This ring is the body of a vacuum viewport and clamps to an ISO-K 63 port; 400 are needed a year. Heights count from its sealing face: body 95 mm across and 12 high; centring-ring recess 70 across and 4.5 deep, its middle 60 mm free; claw groove 80 to 90 across, 2 deep in the air face; half-round wire groove at 6, 3 wide, root 92.

It carries a window in a thin sleeve that grows 5 ppm/K. The sleeve's neck, 48.95 across with a 0.3 wall, runs from 0.5 to 5.5 and must be joined vacuum-tight at its tip, from the port side, without filler. Its shoulder, 51 across, rests at 5.5 and brings 220 N towards the port. Above, the sleeve is up to 53.1 across and must never be touched, even in a 150 °C bake or under uneven claws. The shop's lathe can't cut face grooves.

The port fixes the outside, so the work lies round the sleeve. I choose 304L, which welds well and stays bright bare. It is turned from a sawn slug, with the claw groove and recess milled.

Over 130 K this steel outgrows the sleeve by 12e-6 × 130 × 49 = 0.08 mm at the joint. A solid edge there would force all of that into the neck and draw off the weld's heat. So the recess leaves a free-standing lip, 0.5 mm thick and 4 mm high, with R0.5 at its foot. Its tip is level with the neck's, 0.5 mm under the sealing face. The 49 mm seat leaves 0.05 mm of play for an edge weld.

The ledge at 5.5 leaves a 1 mm web over the recess. Under 220 N it bends at 6 × 220 / (π × 55) × 2.25 / 1² = 17 MPa. Above it, a 55 mm bore clears the sleeve by 0.95 mm all round.

The model, in build123d:

```python
"""Flange."""

from build123d import *

FLANGE_D = 95
FLANGE_T = 12
CHAMFER = 1  # both edges of the rim, and the mouth of the bore
EDGE_BREAK = 0.3  # the grooves' edges, and the lead-in for the centring ring
RECESS_D = 70  # takes the ISO 63 centring ring
RECESS_DEPTH = 4.5
CLAW_OUTER_D = 90  # the ISO-K 63 groove for claw clamps
CLAW_INNER_D = 80
CLAW_DEPTH = 2
WIRE_GROOVE_R = 1.5  # takes the wire ring of an ISO-F bolt collar
WIRE_GROOVE_Z = FLANGE_T / 2
BORE_D = 55  # stands clear of the sleeve, so that claws and heat don't strain the glass
NECK_SEAT_D = 49
LEAD_IN = 0.5  # also leaves the sleeve's shoulder free to bend
LIP_WALL = 0.5
LIP_Z = 0.5  # the weld stays under the land
ROOT_R = 0.5  # at the foot of the lip and of the recess wall
LEDGE_Z = 5.5
LIP_D = NECK_SEAT_D + 2 * LIP_WALL
BORE_DEPTH = FLANGE_T - LEDGE_Z


def rims(piece, diameter):
    """The circular edges of that diameter, from the vacuum side to the air side."""
    circles = piece.edges().filter_by(GeomType.CIRCLE)
    return circles.filter_by(lambda edge: abs(2 * edge.radius - diameter) < 0.01).sort_by(Axis.Z)


with BuildPart() as flange:
    with BuildSketch():
        Circle(FLANGE_D / 2)
    extrude(amount=FLANGE_T)
    # Bore, ledge and neck seat for the sleeve
    with Locations((0, 0, FLANGE_T)):
        CounterBoreHole(NECK_SEAT_D / 2, BORE_D / 2, BORE_DEPTH)
    # Centring recess round the weld lip
    with BuildSketch():
        Circle(RECESS_D / 2)
        Circle(LIP_D / 2, mode=Mode.SUBTRACT)
    extrude(amount=RECESS_DEPTH, mode=Mode.SUBTRACT)
    fillet([rims(flange, LIP_D)[-1], rims(flange, RECESS_D)[-1]], ROOT_R)
    # The lip is faced back from the land
    with BuildSketch():
        Circle(LIP_D / 2)
    extrude(amount=LIP_Z, mode=Mode.SUBTRACT)
    # Claw groove
    with BuildSketch(Plane.XY.offset(FLANGE_T)):
        Circle(CLAW_OUTER_D / 2)
        Circle(CLAW_INNER_D / 2, mode=Mode.SUBTRACT)
    extrude(amount=-CLAW_DEPTH, mode=Mode.SUBTRACT)
    # Wire groove
    with BuildSketch(Plane.XZ):
        with Locations((FLANGE_D / 2, WIRE_GROOVE_Z)):
            Circle(WIRE_GROOVE_R)
    revolve(axis=Axis.Z, mode=Mode.SUBTRACT)
    outside = rims(flange, FLANGE_D)
    chamfer([outside[0], outside[-1], rims(flange, BORE_D)[-1]], CHAMFER)
    chamfer(rims(flange, NECK_SEAT_D)[-1], LEAD_IN)
    chamfer(rims(flange, RECESS_D)[0], EDGE_BREAK)
    chamfer([*rims(flange, FLANGE_D)[1:-1], rims(flange, CLAW_OUTER_D)[-1], rims(flange, CLAW_INNER_D)[-1]], EDGE_BREAK)

result = flange.part
```
